Screwed into a machined face beside a robot's shoulder or elbow, this part is what a lug on the moving arm strikes when the axis overruns. Heights count from that face: the hole below it is tapped M20 × 1.5, 27 mm deep; a resilient sleeve, 26 mm outside, 19.9 mm bore and 17 mm long, has to sit on the part from 3 to 20 mm; the lug, which widens away from the face, touches the sleeve near its outer end with up to 13.2 kN, and other parts leave 30 mm of height. Since a hit at full speed may bend it, it must come out with a common key; four go into each arm, 1,200 a year.

A short cantilever with a thread is lathe work, and the load picks the steel. At the far end of the thread's undercut, 24 below the point of contact, 13.2 kN makes 316 N m on a 17.7 core, or 580 MPa. Quenched and tempered 42CrMo4 yields at about 750; mild steel would fold.

The stud is M20 × 1.5 and 24 long, 3 short of the hole's thread, so it never bottoms. The undercut, 4 long, lets the 26 collar seat flat. The collar is 3 thick and carries the sleeve's inner end.

Above it a 20 core takes the sleeve with 0.1 of grip, so it needs no other fixing. The core ends at 20, flush with the sleeve. A hexagon socket, 10 across and 8 deep, is broached into the end, and at least 4 mm of wall remains round it. A bent pin unscrews with an ordinary key.

The part in FreeCAD (millimetres):

```python
"""Stop pin."""

import math
import FreeCAD as App
import Part
from FreeCAD import Vector

LEAD = 0.5  # lead-in chamfer of seats and spigots
POINT = 140  # drill point
STOP_D = 26
STOP_H = 20
STOP_STUD = 20
STOP_STUD_L = 24
STOP_RELIEF = (17.7, 4)
STOP_COLLAR_T = 3
STOP_CORE = 20
STOP_SOCKET = (10, 8)


def turned(profile):
    """A profile of (radius, height) revolved about the Z axis."""
    points = [Vector(r, 0, z) for r, z in profile]
    face = Part.Face(Part.makePolygon(points + points[:1]))
    return face.revolve(Vector(0, 0, 0), Vector(0, 0, 1), 360)


def drilled(top, floor, d):
    tip = floor - d / 2 / math.tan(math.radians(POINT / 2))
    return turned([(0, tip), (d / 2, floor), (d / 2, top), (0, top)])


def hexagon(across, z0, z1):
    radius = across / 2 / math.cos(math.radians(30))
    points = [Vector(radius * math.cos(math.radians(60 * k)), radius * math.sin(math.radians(60 * k)), z0) for k in range(6)]
    face = Part.Face(Part.makePolygon(points + points[:1]))
    return face.extrude(Vector(0, 0, z1 - z0))


STOP_PIN = [
    (0, -STOP_STUD_L),
    (STOP_STUD / 2 - LEAD, -STOP_STUD_L),
    (STOP_STUD / 2, -STOP_STUD_L + LEAD),
    (STOP_STUD / 2, -STOP_RELIEF[1]),
    (STOP_RELIEF[0] / 2, -STOP_RELIEF[1]),
    (STOP_RELIEF[0] / 2, 0),
    (STOP_D / 2 - LEAD, 0),
    (STOP_D / 2, LEAD),
    (STOP_D / 2, STOP_COLLAR_T - LEAD),
    (STOP_D / 2 - LEAD, STOP_COLLAR_T),
    (STOP_CORE / 2, STOP_COLLAR_T),
    (STOP_CORE / 2, STOP_H - LEAD),
    (STOP_CORE / 2 - LEAD, STOP_H),
    (0, STOP_H),
]

pin = turned(STOP_PIN)
pin = pin.cut(drilled(STOP_H, STOP_H - STOP_SOCKET[1] - 2, STOP_SOCKET[0]))
pin = pin.cut(hexagon(STOP_SOCKET[0] + 0.1, STOP_H - STOP_SOCKET[1], STOP_H))

result = pin.removeSplitter()
Part.show(result)
```
